Design the wheel that drives a mower's rubber track.

**Track:** 72 mm pitch. Windows 26 mm wide and 40 mm long lie along its middle, with steel cores between them. The tension cords lie 6 mm above the inner face. Guide horns leave 30 mm free between them.

**Shaft:** 25 mm, with an 8 x 7 x 40 key. Measured from the track's centre plane, a collar's face stands 39 mm inboard, and the shaft ends 8 mm outboard in a tapped hole for an end bolt and a 40 mm washer. The washer must clamp the wheel, not the shaft.

**Duty:** eight pitches per turn; 180 N m peak in either direction; mud, grit and stones. The wheel is replaced as a wear part.

**Quantity:** 600 a year. No tool may cost over €5,000.

Eight pitches of 72 mm give a cord radius of 91.7 mm. Less the 6 mm to the cords, the track's inner face runs at about 86, which is my root radius. The teeth rise 13 mm to a radius of 99 and narrow from about 33 mm to 14, so they enter a 40 mm window easily.

The toothed disc is 18 mm thick, which leaves 6 mm to the horns on each side. The hub is 48 mm long: it reaches from the collar to 1 mm beyond the shaft's end, so the washer bears on it. At 180 N m the key carries 14.4 kN over 32 x 3 mm, or 150 MPa, which ductile iron takes.

Sand casting gives teeth, hub and recess from a cheap pattern, and only the hub is faced, bored and broached. The teeth have 1 mm of draft. The web is 10 mm thick with five holes that save weight.

CAD program (build123d, mm):

```python
"""Sprocket. z = 0 is the flat outer face, 9 mm outboard of the track's centre plane; z runs inboard, to the collar at 48."""

import math
from build123d import *

def sin(degrees):
    return math.sin(math.radians(degrees))


def cos(degrees):
    return math.cos(math.radians(degrees))


def tan(degrees):
    return math.tan(math.radians(degrees))


def polar(r, degrees, about=(0, 0)):
    return (about[0] + r * cos(degrees), about[1] + r * sin(degrees))


SHAFT_D = 25
KEY_W = 8
KEY_TOP = 15.8
TEETH, ROOT_R, TIP_R, SPROCKET_T, SPROCKET_L = 8, 86, 99, 18, 48
TOP = Plane.XY
CUT = Mode.SUBTRACT


def outline(corners):
    """A face from corners (x, y) or (x, y, radius)."""
    points, runs = [Vector(c[0], c[1]) for c in corners], []
    for k, p in enumerate(points):
        r = corners[k][2] if len(corners[k]) > 2 else 0
        a, b = (points[k - 1] - p).normalized(), (points[(k + 1) % len(points)] - p).normalized()
        half = a.get_angle(b) / 2
        runs.append([p + a * (r / tan(half)), p + (a + b).normalized() * (r / sin(half) - r), p + b * (r / tan(half))] if r else [p])
    edges = []
    for run, following in zip(runs, runs[1:] + runs[:1]):
        if len(run) > 1:
            edges.append(Edge.make_three_point_arc(*run))
        if (run[-1] - following[0]).length > 1e-5:
            edges.append(Edge.make_line(run[-1], following[0]))
    return Face(Wire(edges))


def rect(x0, x1, y0, y1, r=0):
    return outline([(x0, y0, r), (x1, y0, r), (x1, y1, r), (x0, y1, r)])


def section(profile):
    """Half section (radius, z) of a round piece."""
    return Plane.XZ * outline(profile)


def between(plane, faces, a, b):
    """The arguments that extrude faces, drawn on a plane, from a to b along its normal."""
    return dict(to_extrude=[plane.offset(a) * f for f in (faces if isinstance(faces, list) else [faces])], amount=abs(b - a), dir=plane.z_dir * math.copysign(1, b - a))


def sprocket_blank(hub):
    """The cast sprocket, flat side down, round a hub of the given profile"""
    def teeth(draft):
        flank = ((ROOT_R, -22.5, 0), (ROOT_R, -11, 6), (TIP_R, -4, 3), (TIP_R, 4, 3), (ROOT_R, 11, 6))
        return outline([(*polar(r - draft, a + k * 360 / TEETH), blend) for k in range(TEETH) for r, a, blend in flank[1:]])

    with BuildPart() as p:
        loft([teeth(0), TOP.offset(SPROCKET_T) * teeth(1)], ruled=True)
        revolve(section([(26, SPROCKET_T + 1), (26.5, 10, 4), (72, 10, 4), (73, SPROCKET_T + 1)]), Axis.Z, mode=CUT)
        revolve(section(hub), Axis.Z)
        with PolarLocations(49, 5):
            Cone(16, 17, SPROCKET_T, align=(Align.CENTER, Align.CENTER, Align.MIN), mode=CUT)
    return p.part


SPROCKET_HUB = [(0, 0), (26.5, 0), (26.5, 14), (25, SPROCKET_L), (0, SPROCKET_L)]
SPROCKET_BORE = [(0, 0), (SHAFT_D / 2, 0), (SHAFT_D / 2, SPROCKET_L - 0.6), (SHAFT_D / 2 + 0.6, SPROCKET_L), (0, SPROCKET_L)]

with BuildPart() as p:
    add(sprocket_blank(SPROCKET_HUB))
    revolve(section(SPROCKET_BORE), Axis.Z, mode=CUT)
    extrude(**between(TOP, rect(0, KEY_TOP, -KEY_W / 2, KEY_W / 2), 0, SPROCKET_L), mode=CUT)

result = p.part
```
